Separate compressed air from oil, water-based paint or slurry at 0 to 70 °C, while the centre moves 16 mm each way. The datum is the shaft axis and the mid-plane of the rim joint. At the rim, two lands stand 2 mm apart, rounded inward to 70 mm radius. The liquid-side land has a groove 3.4 mm deep between radii 74.5 and 82.5 mm. At the centre, two metal plates close to a 2.8 mm gap, its middle 6 mm to the liquid side at mid stroke. The liquid-side plate has a 47 mm radius, a 25 mm spigot through the centre, and a groove 6 mm wide and 1.7 mm deep at 20.5 mm radius. When the pump runs dry, 8.6 bar acts on one face only, a pull of up to about 19 N/mm in the free span, at the end of the stroke. Each pump takes two, so 8,000 a year.

Nitrile suits the oil and the temperature, but rubber alone would balloon under 19 N/mm. The diaphragm is therefore compression moulded round a 0.5 mm nylon cloth in the middle of its 2.4 mm wall.

The free part is moulded as a fold of 7.5 mm radius. It measures about 36 mm along its middle, against a longest straight reach of 32 mm, so it rolls through the stroke without stretching. At the liquid-side end it bows to about 22 mm radius, where 0.86 N/mm² × 22 mm gives the 19 N/mm that the cloth must carry.

A 6.5 mm round bead at 78.5 mm radius is squeezed to 5.4 mm, or 17%, and the web beside it from 2.4 to 2 mm. The centre pad is 3.2 mm thick and closes to 2.8 mm. A 4 mm bead on its liquid side drops into the plate's groove, sealing the centre and keying the rubber against being pulled out. The hole leaves 0.2 mm all round the spigot.

The part in OpenSCAD (millimetres):

```openscad
// Diaphragm.

$fn = 96;
TURN_FN = 360;  // facets about the axis
eps = 0.01;

BEAD_R = 78.5;
BEAD_D = 6.5;
GROOVE_DEPTH = 3.4;
// the centre pad stands out from the joint
MEMBRANE_T = 2.4;
PLY_T = 0.5;
PAD_T = 3.2;
PAD_RISE = 6;
FOLD_R = 7.5;
PAD_FILLET = 0.35;
KEY_BEAD_R = 20.5;
KEY_BEAD_D = 4;
OUTER_R = 47;
SPIGOT_D = 25;
BORE_R = SPIGOT_D / 2 + 0.2;

// The point at an angle on a circle.
function polar(centre, radius, angle) =
    centre + radius * [cos(angle), sin(angle)];

// Points along an arc, without its first one.
function arc(centre, radius, from, to) =
    let (steps = ceil(abs(to - from) * $fn / 360))
    [for (i = [1:steps]) polar(centre, radius, from + (to - from) * i / steps)];

function reversed(points) = [for (i = [len(points) - 1:-1:0]) points[i]];

// Points along a diaphragm at mid stroke, from the bore to its bead, at a height off its middle.
function membrane_line(rise, bore_r) =
    let (
        foot = [OUTER_R - 1, PAD_RISE + 4],
        fold = polar(foot, 4 + FOLD_R, -15),
        drop = polar(fold, FOLD_R, 15),
        heel = 3 * (1 - cos(75)),
        toe_x = drop[0] + (drop[1] - heel) / tan(75),
        toe = [toe_x + 3 * sin(75), 3]
    )
    concat(
        [[bore_r, PAD_RISE + rise], [foot[0], PAD_RISE + rise]],
        arc(foot, 4 - rise, -90, -15),
        arc(fold, FOLD_R + rise, 165, 15),
        [polar(toe, 3 - rise, 195)],
        arc(toe, 3 - rise, 195, 270),
        [[BEAD_R, rise]]
    );

// Section of a sheet along the middle of a diaphragm.
module membrane(thickness, bore_r = BORE_R) {
    polygon(concat(
        membrane_line(-thickness / 2, bore_r),
        reversed(membrane_line(thickness / 2, bore_r))
    ));
}

// Section of a round bead about the axis.
module bead(radius, height, diameter) {
    translate([radius, height])
        circle(d = diameter);
}

// Nylon cloth in the middle of the rubber, which carries the pressure.
module diaphragm_ply() {
    membrane(PLY_T, BORE_R - eps);
}

// Section of the centre pad, rounded at its rim.
module pad() {
    translate([0, PAD_RISE - PAD_T / 2])
        hull() {
            translate([BORE_R, 0])
                square([OUTER_R - 2 - PAD_FILLET - BORE_R, PAD_T]);
            for (y = [PAD_FILLET, PAD_T - PAD_FILLET])
                translate([OUTER_R - 2 - PAD_FILLET, y])
                    circle(r = PAD_FILLET, $fn = 32);
        }
}

rotate_extrude($fn = TURN_FN)
    difference() {
        union() {
            membrane(MEMBRANE_T);
            pad();
            bead(KEY_BEAD_R, PAD_RISE + PAD_T / 2, KEY_BEAD_D);
            bead(BEAD_R, GROOVE_DEPTH / 2, BEAD_D);
        }
        diaphragm_ply();
    }
```
